On top of a vacuum capacitor, this housing holds up the drive screw and covers the nut that rises beneath it. The capacitor's end plate is the datum. A guide stands 5 mm out of it, with an M26 × 1 thread on the top 4 mm. The nut's flange, 24 mm in diameter, rises until its top is at 22 mm; there three M3 × 8 set screws on a 21 mm circle must stop it, and they are adjusted from outside. A thrust bearing of 8 × 16 × 5 mm has its upper face at 31.5 mm and takes up to 225 N downwards, or about 470 N when the motor stalls against those screws. The screw's journal is 8 mm in diameter. Air from below escapes past the bearing. The bracket around leaves a 50 mm opening, and 1,000 caps are made a year.

The pull presses the cap onto the plate, so its thread only has to keep it in place. Aluminium 6061-T6 is strong enough and quick to turn; it is painted with seats and threads masked.

The outside is 29.5 mm and the bore 25 mm, which clears the flange by 0.5 mm all round and leaves a 2.25 mm wall. The M26 × 1 thread is 7 mm deep, so the cap seats on the plate before the guide reaches the thread's end.

The roof is 8 mm thick, and each M3 stop screw has 6.5 mm of thread in it. The bearing sits 5 mm deep in it, over 3 mm of metal: 470 N in shear there is about 3 MPa.

The seat is 16.2 mm wide, so the bearing can find the screw's axis. Its upper 3 mm opens to 17 mm to clear the turning washer. The 9 mm hole below passes the screw and the air.

CAD program (FreeCAD, mm):

```python
"""Cap."""

import FreeCAD as App
import Part
from FreeCAD import Vector

EDGE = 0.3  # edge break
M3 = 3
NOSE_D = 26
NOSE_PITCH = 1
CAP_D, CAP_H, CAP_TOP_D, CAP_BEVEL_H, CAP_BLEND_R = 29.5, 31.5, 25.5, 4.2, 0.5
CAP_THREAD_L, ROOF_T, ROOF_HOLE_D = 7, 8, 9
RECESS_D = 17
RECESS_H = 3  # clear of the turning washer; the seat lies under it
STOP_CIRCLE = 21
STOPS = 3
BEARING_D = 16  # miniature thrust ball bearing F8-16M
BEARING_H = 5
SEAT_PLAY = 0.2
CAP_BORE = NOSE_D - NOSE_PITCH
SEAT_D = BEARING_D + SEAT_PLAY


def half_section(*corners):
    """The outline of a round piece, from corners given as (diameter, z)."""
    points = [Vector(d / 2, 0, z) for d, z in corners]
    return Part.Face(Part.makePolygon(points + points[:1]))


def rims(piece, *corners):
    """The round edges of a piece at these (diameter, z)."""
    return [e for e in piece.Edges if isinstance(e.Curve, Part.Circle) for d, z in corners
            if abs(2 * e.Curve.Radius - d) < 1e-3 and abs(e.Curve.Center.z - z) < 1e-3]


shoulder, roof = CAP_H - CAP_BEVEL_H, CAP_H - ROOF_T
section = half_section((0, roof), (CAP_BORE, roof), (CAP_BORE, CAP_THREAD_L), (NOSE_D, CAP_THREAD_L), (NOSE_D, 0),
                       (CAP_D, 0), (CAP_D, shoulder), (CAP_TOP_D, CAP_H), (0, CAP_H))
cap = section.revolve(Vector(0, 0, 0), Vector(0, 0, 1), 360)
cap = cap.makeFillet(CAP_BLEND_R, rims(cap, (CAP_D, shoulder), (CAP_TOP_D, CAP_H)))
cap = cap.makeChamfer(EDGE, rims(cap, (NOSE_D, 0)))

top, down = Vector(0, 0, CAP_H), Vector(0, 0, -1)
cap = cap.cut(Part.makeCylinder(ROOF_HOLE_D / 2, CAP_H, top, down))
cap = cap.cut(Part.makeCylinder(SEAT_D / 2, BEARING_H, top, down))
cap = cap.cut(Part.makeCylinder(RECESS_D / 2, RECESS_H, top, down))
stop = Part.makeCylinder(M3 / 2, CAP_H, Vector(STOP_CIRCLE / 2, 0, CAP_H), down)
for i in range(STOPS):
    cap = cap.cut(stop.rotated(Vector(0, 0, 0), Vector(0, 0, 1), i * 360 / STOPS))

result = cap
Part.show(result)
```
